A shelf in the robot's cargo bay rests on one of these at each side. The shelf lifts out for washing, but must not slide out while the robot brakes.

The bay is 382.4 mm wide between its liners. The wall gives two M4 threads at each level, 170 mm in front of and behind the bay's middle, and levels are 100 mm apart. The shelf is 378 mm wide. At its front and back edges it has lips that hang down 15 mm, with 386 mm between their inner faces; they should catch on this part. The shelf's underside belongs 14 mm above the threads.

A full shelf weighs 150 N, so reckon 75 N here. Medicines leak and staff use disinfectants, so nothing may rust or hold dirt. 1,800 a year.

An angle is all that is needed: one leg screwed to the wall, the other a ledge for the shelf. Stainless 304 stands alcohol and most other disinfectants without any coating that could chip; chlorine bleach pits it if left to dry, and must be rinsed off. One bend in 1.5 mm sheet has no pocket of its own, but on the bare wall the angle would hold dirt: the bend's 3 mm outside radius leaves a groove 3 mm wide and 3 mm deep along the back of the ledge, and leaks could creep behind the leg. So when the runner is screwed on, that groove is filled with sanitary silicone, flush with the ledge's top, and the leg's other edges are sealed with a thin bead. The silicone cures before the shelf is laid on it. To move a runner to another level, one cuts it loose and seals it afresh.

The length does the holding. At 380 mm the runner ends 3 mm short of each shelf lip, so the shelf drops on easily and then can slide only those 3 mm. To take it out, one lifts it by the depth of its lips.

The ledge is 16 mm wide, so the shelf overlaps it by more than 11 mm even when pushed to the other side. Its top is 14 mm above the screws, which leaves their heads free below. The wall leg ends 8 mm under the screws. With 75 N at the ledge's tip, it pries on that edge: 75 × 16 / 8 = 150 N, shared by two M4 screws.

CAD program (CadQuery, mm):

```python
"""Shelf runner."""

import cadquery as cq

CLEAR = {3: 3.4, 4: 4.5, 5: 5.5, 6: 6.6, 8: 9}
LADDER_Y = 170
LEDGE_W = 16
LEDGE_RISE = 14
RUNNER_L = 380
RUNNER_T = 1.5

# On the wall, the groove behind the bend is filled with sanitary silicone, and the leg's other edges are sealed
runner = (
    cq.Workplane("XZ")
    .polyline([
        (-LEDGE_W, LEDGE_RISE),
        (0, LEDGE_RISE),
        (0, -8),
        (-RUNNER_T, -8),
        (-RUNNER_T, LEDGE_RISE - RUNNER_T),
        (-LEDGE_W, LEDGE_RISE - RUNNER_T),
    ])
    .close()
    .extrude(RUNNER_L / 2, both=True)
    .edges(cq.selectors.NearestToPointSelector((0, 0, LEDGE_RISE)))
    .fillet(2 * RUNNER_T)
    .edges(cq.selectors.NearestToPointSelector((-RUNNER_T, 0, LEDGE_RISE - RUNNER_T)))
    .fillet(RUNNER_T)
    .faces(">X")
    .workplane(origin=(0, 0, 0))
    .pushPoints([(s * LADDER_Y, 0) for s in (1, -1)])
    .hole(CLEAR[4], RUNNER_T)
)

result = runner
```
